A router's head carries a box that joins its dust hoses. This piece is the box's top and walls; a separate flat sheet closes the bottom.

Positions are from the box's centre plane and its front:
- The box sits between two steel side plates 350 mm apart. They reach only its rear 106 mm, and are welded to it there. With its floor it is 100 mm high. A motor stands 386 mm behind the front.
- Two 100 mm hoses enter through the floor, 112 mm to each side and 55 mm back.
- Two 100 mm spigots with a 96 mm bore leave on top: one central and 140 mm back, one 85 mm to the left and 305 mm back.
- Two upright 70 mm tubes pass through the top, 110 mm to each side and 160 mm back. In each of them an air cylinder stands on the floor and presses down on it with 225 N.
- Each hose carries 700 m3/h of air with wood chips. The box moves with the head and must be airtight.
- Quantity: 120 a year.

One blank of 2 mm DC01 sheet makes the roof and all four walls, so no seam runs round the roof. It is cut by laser and bent into a pan 350 x 370 mm with 98 mm flanges. With the 2 mm floor that makes 100 mm, and the back stays 16 mm clear of the motor.

The corners are relieved so that the bends can run out, and are then welded shut for airtightness. The two outlet holes are 96 mm, the bore of the spigots. The spigots stand on the sheet and are welded round, and no edge is left inside to catch chips. The holes for the upright tubes are 70.3 mm, a close fit for welding.

The flanges stiffen the thin sheet, and the side plates carry the box. It stands out 264 mm in front of them, and the two cylinders press on it 104 mm out: 450 N x 104 mm = 47 Nm. The two side walls alone, 98 mm deep and 2 mm thick, bear that at 7 MPa.

CAD program (CadQuery, mm):

```python
"""Manifold, drawn upside down: the roof's outer face lies on z = 0 and the walls rise from it.

The origin is the middle of the roof, 185 mm behind the front; x runs to the left and y to the back.
"""

import cadquery as cq

DUST_PORT = 100
SHEET = 2
X_PLATE_W = 350
MANIFOLD_Y = (740, 1110)
MANIFOLD_Z = (1672, 1772)
BALANCE_X = 110
BALANCE_Y = 900
DUCT_X = -85
DUCT_Y = (1045, 1650)
OUTLET_Y = 880
WELL_D = 70


def middle(span):
    return sum(span) / 2


def length(span):
    return span[1] - span[0]


def channel(w, long, height, t):
    """A sheet on z = 0 with both sides turned up; bends have an inner radius of one thickness."""
    outside = (
        cq.Workplane("XY")
        .box(w, long, height, centered=(True, True, False))
        .edges("|Y and <Z")
        .fillet(2 * t)
    )
    inside = (
        cq.Workplane("XY", origin=(0, 0, t))
        .box(w - 2 * t, long, height, centered=(True, True, False))
        .edges("|Y and <Z")
        .fillet(t)
    )
    return outside.cut(inside)


def pan(w, long, height, t):
    """A sheet on z = 0, w by long outside, with flanges of this height turned up and its corners relieved."""
    sides = channel(w, long - 4 * t, height, t)
    ends = channel(long, w - 4 * t, height, t).rotate((0, 0, 0), (0, 0, 1), 90)
    return sides.union(ends)


def make_manifold():
    deep = length(MANIFOLD_Z) - SHEET
    y0 = middle(MANIFOLD_Y)
    ports = (
        cq.Workplane("XY")
        .pushPoints([(-DUCT_X, DUCT_Y[0] - y0), (0, OUTLET_Y - y0)])
        .circle(DUST_PORT / 2 - SHEET)
        .extrude(SHEET)
    )
    wells = (
        cq.Workplane("XY")
        .pushPoints([(-BALANCE_X, BALANCE_Y - y0), (BALANCE_X, BALANCE_Y - y0)])
        .circle((WELL_D + 0.3) / 2)
        .extrude(SHEET)
    )
    return pan(X_PLATE_W, length(MANIFOLD_Y), deep, SHEET).cut(ports).cut(wells)


result = make_manifold()
```
